Inside each drone motor two 6001 bearings run on an 11.99 mm shaft. Their facing sides are 21.7 mm apart. I need the piece that keeps the inner rings at that distance when an M5 end screw clamps the stack; allow 5 kN for the screw.

The inner rings are 17.1 mm across at the face, and the part must not touch the seals outside them. A fixed sleeve with a 25 mm bore surrounds it. The part turns with the shaft at up to 3,780 rpm and passes on 216 N of rotor thrust. It has to slide on by hand. Four motors per craft make 400 a year.

A plain turned ring does this. Its length, 21.7 mm, is the size that matters: the two end faces must be square and parallel, or the clamped inner rings would tilt. Turning gives both from one bar.

The outside is 16 mm, just inside the 17.1 mm inner rings, so it bears on them and stays off the seals. It also clears the fixed sleeve by 4.5 mm all round. The 12.2 mm bore slides over the shaft and leaves the centring to the bearings.

That leaves 84 mm² of section. The screw's 5 kN makes 59 MPa and the thrust under 3 MPa more, well within 6061-T6, so steel would only add weight.

The part in CadQuery (millimetres):

```python
"""Inner spacer."""

import cadquery as cq

BEARING = (12, 28, 8)                            # 6001-2RS
BEARING_Z = (-1.7, 28)


def make_ring(d, bore, high):
    return cq.Workplane("XY").circle(d / 2).circle(bore / 2).extrude(high)


SPACER_LEN = BEARING_Z[1] - BEARING_Z[0] - BEARING[2]
INNER_SPACER = (16, 12.2, SPACER_LEN)

result = make_ring(*INNER_SPACER)
```
